Two uprights carry a simulator's steering wheel, and each turns into a rearward arm at its top. We need the cross member that ties these two corners together.

The facing sides of the corners are 362.6 mm apart. Uprights and arms are welded steel tube, 31.75 mm wide and 44.45 deep; the uprights have a 2.1 mm wall. Datum is the point where the middle lines of arm and upright meet. The member's middle lies at that height, 12 mm to the rear. There the corner offers its side, from far behind the datum to 12 mm ahead of it, over the arm's full height. The arm's upper edge is rounded, with a 4.8 mm radius.

When a rider pushes the wheel sideways with 500 N, the frame sways and each end of the member takes about 60 N m in the vertical plane. The cockpit loom passes below. Annual need: 40.

Sideways sway bends this member in the vertical plane, so depth matters more than width. The uprights' tube already suits: 31.75 x 44.45 mm with a 2.1 mm wall, set with its long side upright. At 60 N m its stress is 60 / 3.55 cm³ = 17 MPa. Using the same S235 stock avoids another size on the rack.

It is sawn square at both ends to 362.6 mm, the distance between the corners, and needs no holes. Set 12 mm back, its ends cover 28 mm behind the datum to 4 mm ahead. They therefore land on the corner's side and can be welded all round; along the arm's rounded upper edge the weld fills a groove.

The member makes a portal of the two uprights. With stiff corners at the top, the moment at each upright's foot is about half that of a free-standing post. The ends close against the corners, so paint is needed only outside.

The model, in CadQuery:

```python
"""Top bar. The origin is the bar's own middle, whose line lies 12 mm behind the datum; z runs from corner to corner and y is up."""

import cadquery as cq

RAIL_W = 38.1
RAIL_X = 194
RAIL_OUT = RAIL_X + RAIL_W / 2
STRUT_W, STRUT_H, STRUT_WALL, STRUT_R = 31.75, 44.45, 2.1, 3.2
STRUT_X = RAIL_OUT - STRUT_W / 2


def box_tube(w, h, wall, r, length, start=0):
    """Rectangular tube along z."""
    section = cq.Workplane("XY", origin=(0, 0, start))
    outer = section.rect(w, h).extrude(length).edges("|Z").fillet(r)
    bore = (
        section.rect(w - 2 * wall, h - 2 * wall)
        .extrude(length)
        .edges("|Z")
        .fillet(r - wall)
    )
    return outer.cut(bore)


TOP_BAR_L = 2 * STRUT_X - STRUT_W

result = box_tube(STRUT_W, STRUT_H, STRUT_WALL, STRUT_R, TOP_BAR_L, -TOP_BAR_L / 2)
```
